This is the lid of an outrunner's rotor, turning at up to 7,770 rpm on 22.2 V: it takes the propeller, with 17.2 N of lift and 0.4 N·m, and should draw cooling air up through the coils. Above the mounting face, it stands on a bearing's inner ring (5.6 mm across) at 19.5 mm, closes a steel ring of 38.4 mm bore and 41.8 mm outside whose top is at 21 mm, and spaces fourteen magnets, each 20° wide, with their tops at 18 mm; the coils reach 19.7 mm. The 4 mm shaft has a 6 x 1 mm collar that ends level with the propeller's seat at 26 mm, the propeller has M3 screws on a 12 mm circle, and 4,000 are needed a year.

Everything here must run true at speed, so the cap is turned, and its vents, notches and threads are milled. Aluminium 7075 keeps it light and gives strong M3 threads.

The roof is 2 mm thick. Under the propeller it thickens to a hub 18 mm across and 5 mm deep, all of it thread for the screws. The hub ends 1.3 mm above the coils. A small 5.6 mm foot reaches down and touches only the inner ring.

The shaft's bore is 0.03 mm tight. Its collar lies in a recess in the top face, so lift pushes the cap against the collar and does not rely on the press fit.

A spigot centres the steel ring, with 0.04 mm for glue. Fourteen notches in its end, 6.8 mm wide and 1.5 mm deep, space the magnets. Twelve vents through the bevelled rim let the spinning cap throw air outward.

CAD program (CadQuery, mm):

```python
"""Bell cap. The rotor's lid: propeller seat on top, vents in its bevel, a spigot for the flux ring with a notch for each magnet."""

import cadquery as cq

MOTOR_D = 41.8
MOTOR_H = 26
BASE_H = 19.5
SHAFT_D = 4
INNER_RING_D = 5.6
POLES = 14
RING_BORE = 38.4
CAP_Z = 21
GLUE_GAP = 0.04  # on diameter
SPIGOT_H, CAP_BORE, CAP_T, CAP_FLAT_D, CAP_BEVEL_Z, HUB_D = 3, 36.4, 2, 36, 22.5, 18
CAP_VENTS, CAP_VENT_W, CAP_VENT_INNER, CAP_VENT_Z, CAP_VENT_R = 12, 6.5, 17.5, 22, 1.5
COMB_H, COMB_NOTCH = 1.5, 6.8  # teeth on the spigot's end space the magnets
COLLAR_H = 1
COLLAR_SEAT_D = 6.2
PROPELLER_PITCH_D = 12  # standard propeller seat: M3 at 12 mm round the 4 mm pilot
SHAFT_PRESS = 0.03
EDGE_BREAK = 0.3


def half_section(*points):
    """The outline of a round piece's half section (radius, z), ready to revolve about z."""
    return cq.Workplane("XZ").polyline(points).close()


spigot, foot, ceiling = (RING_BORE - GLUE_GAP) / 2, CAP_Z - SPIGOT_H - COMB_H, MOTOR_H - CAP_T
bore, seat = (SHAFT_D - SHAFT_PRESS) / 2, MOTOR_H - COLLAR_H
cap = half_section(
    (bore, seat - EDGE_BREAK), (bore + EDGE_BREAK, seat), (COLLAR_SEAT_D / 2, seat), (COLLAR_SEAT_D / 2, MOTOR_H),
    (CAP_FLAT_D / 2, MOTOR_H), (MOTOR_D / 2, CAP_BEVEL_Z),
    (MOTOR_D / 2, CAP_Z), (spigot, CAP_Z), (spigot, foot + EDGE_BREAK), (spigot - EDGE_BREAK, foot),
    (CAP_BORE / 2, foot), (CAP_BORE / 2, ceiling), (HUB_D / 2, ceiling), (HUB_D / 2, CAP_Z),
    (INNER_RING_D / 2, CAP_Z), (INNER_RING_D / 2, BASE_H), (bore, BASE_H),
).revolve(360, (0, 0, 0), (0, 1, 0))

notches = (
    cq.Workplane("XY").workplane(offset=foot)
    .polarArray(CAP_BORE / 2, 0, 360, POLES)
    .rect(4, COMB_NOTCH)
    .extrude(COMB_H)
)
vents = (
    cq.Workplane("XY").workplane(offset=CAP_VENT_Z)
    .polarArray(CAP_VENT_INNER + CAP_VENT_W, 0, 360, CAP_VENTS)
    .rect(2 * CAP_VENT_W, CAP_VENT_W)
    .extrude(MOTOR_H)
    .edges("|Z").fillet(CAP_VENT_R)
)
cap = cap.cut(notches).cut(vents)

cap = (
    cap.faces(">Z").workplane(origin=(0, 0, MOTOR_H))
    .polarArray(PROPELLER_PITCH_D / 2, 0, 360, 4)
    .hole(3)  # M3
)

result = cap
```
